In each wheel leg of a field robot this shaft takes the drive from a belt pulley down to a wheel gearbox.

Datum: the gearbox's input mouth, heights upward.
- Gearbox input: 19 mm bore, 29 mm deep, keyway for a 6 x 6 x 20 key.
- Between 0 and 96 mm it passes through a 25 mm hole.
- Pulley: 20.02 mm bore, same key, from 173 to 209 mm. It must rest on a stop below.
- A 4 mm spacer, then a ball bearing 20 x 32 x 7 from 213 to 220 mm, pressed on. This is the only bearing; the gearbox guides the lower end.

It turns at up to 1,500 rpm with 10 N m at the peak, and the belt pulls sideways with up to 600 N. Eight a year, in a dry enclosed space.

The fits set the diameters, not the torque. At the 19 mm end, counting only the 15.5 mm left beside the key seat, 10 N m gives 14 MPa of shear. C45 bar is ample and holds a ground journal well.

The middle is 22 mm thick. That leaves 1.5 mm all round in the 25 mm hole and makes a shoulder at each end: one at the gearbox's mouth, one at 173 mm under the pulley.

Above it, a single journal of 20.012 mm serves two fits. The pulley, bored 20.02, slides on; the bearing, bored 20, is pressed on. One grinding pass does both, and the bearing sits close above the pulley, where the belt pulls.

Turned at both ends, 248 mm long. Two round-ended key seats, 3.5 mm deep, are milled on the same side. Blackening and oil keep rust off without spoiling the fits: the layer is about 0.001 mm thick, and the pulley has only 0.008 mm of play.

CAD program (FreeCAD, mm):

```python
"""Upright shaft. Heights count from the ground: the gearbox's input mouth, the brief's datum, is at z = 372."""

import FreeCAD as App
import Part
from FreeCAD import Vector

BEARINGS = {"6804": (20, 32, 7), "6805": (25, 37, 7)}
PRESS = 0.02
LEAD = 0.5
KEY, KEY_L, KEY_SUNK = 6, 20, 3.5  # DIN 6885 keys
MOTOR_SHAFT = 20
CASE_ROOF = 585
SHAFT_D = 22
SHAFT_FOOT = 19
SHAFT_Z = 344
SHAFT_COLLAR = 545
CARRIER_Z = 372


def section(points):
    """Half the section (radius, z) of a round piece."""
    corners = [Vector(r, 0, z) for r, z in points]
    return Part.Face(Part.makePolygon(corners + corners[:1]))


def key_on(d, z):
    """The seat of a round-ended key on a shaft, toward +x."""
    x = d / 2 - KEY_SUNK
    r = (KEY - PRESS) / 2
    low, high = z - KEY_L / 2, z + KEY_L / 2
    slot = Part.Wire([
        Part.LineSegment(Vector(x, r, low + r), Vector(x, r, high - r)).toShape(),
        Part.Arc(Vector(x, r, high - r), Vector(x, 0, high), Vector(x, -r, high - r)).toShape(),
        Part.LineSegment(Vector(x, -r, high - r), Vector(x, -r, low + r)).toShape(),
        Part.Arc(Vector(x, -r, low + r), Vector(x, 0, low), Vector(x, r, low + r)).toShape(),
    ])
    return Part.Face(slot).extrude(Vector(KEY, 0, 0))


SHAFT_TOP, JOURNAL = CASE_ROOF + BEARINGS["6804"][2], MOTOR_SHAFT + 0.012  # within k6
SHAFT_KEYS = [(SHAFT_FOOT, SHAFT_Z + 14), (MOTOR_SHAFT, SHAFT_COLLAR + 20)]
SHAFT_SECTION = [(0, SHAFT_Z), ((SHAFT_FOOT - 0.02) / 2 - LEAD, SHAFT_Z), ((SHAFT_FOOT - 0.02) / 2, SHAFT_Z + LEAD), ((SHAFT_FOOT - 0.02) / 2, CARRIER_Z), (SHAFT_D / 2, CARRIER_Z), (SHAFT_D / 2, SHAFT_COLLAR),
                 (JOURNAL / 2, SHAFT_COLLAR), (JOURNAL / 2, SHAFT_TOP - LEAD), (MOTOR_SHAFT / 2 - LEAD, SHAFT_TOP), (0, SHAFT_TOP)]

shaft = section(SHAFT_SECTION).revolve(Vector(0, 0, 0), Vector(0, 0, 1), 360)
for d, z in SHAFT_KEYS:
    shaft = shaft.cut(key_on(d, z))

result = shaft
Part.show(result)
```
